When only one jaw of a gripper meets the part, its driving wedge is pushed sideways. Two shoes, one above and one below the wedge, take that load. Datum: the wedge's mid-plane, z = 0, and the axis of its cross pin.

- Housing: aluminium bore of 5 H7 along the stroke, centred at z 5.5. It is open toward the wedge below z 5. It runs from 6.5 ahead of the pin to 15 behind it, wedge forward.
- Wedge: hardened, 4 thick, moving 11 mm rearward from there at 150 mm/s.
- Cross pin: 3 mm, along z, ending at z 7.
- Side load: up to about 160 N on each shoe, estimated at a friction of 0.1.
- Grease at assembly only.
- 2,000 a year.

A steel shoe could score the aluminium bore, so I choose phosphor bronze, which runs well on grease alone. It is turned from bar and drilled across in a jig.

The shoe is a plain cylinder, 4.98 across, for 0.02 of play in its bore. That small play is what keeps the wedge central.

It is 6 long. Drawn back 11 mm, its rear end stands 14 behind the pin's forward place, 1 short of the bore's end. With 0.3 chamfers, 5.4 mm of length bears, over the 3 mm of height that the bore still encloses: 160 / (5.4 x 3) = 10 MPa, light for bronze.

The 3.03 cross hole leaves room for retaining compound round the pin, and 0.97 of wall on each side. It goes right through, so the shoe has no top or bottom and cannot be fitted the wrong way up.

The model, in FreeCAD:

```python
"""Shoe. It slides along y; the cross pin lies along z.

The origin is the shoe's own centre, on the pin's axis and 5.5 from the wedge's mid-plane.
"""

import FreeCAD as App
import Part
from FreeCAD import Vector

EDGE = 0.3  # chamfer on outer edges and lead-ins
SHOE_D = 4.98
SHOE_L = 6
CROSS_PIN_SEAT = 3.03

shoe = Part.makeCylinder(SHOE_D / 2, SHOE_L, Vector(0, -SHOE_L / 2, 0), Vector(0, 1, 0))
shoe = shoe.makeChamfer(EDGE, [e for e in shoe.Edges if isinstance(e.Curve, Part.Circle)])
shoe = shoe.cut(Part.makeCylinder(CROSS_PIN_SEAT / 2, 2 * SHOE_D, Vector(0, 0, -SHOE_D)))

result = shoe
Part.show(result)
```
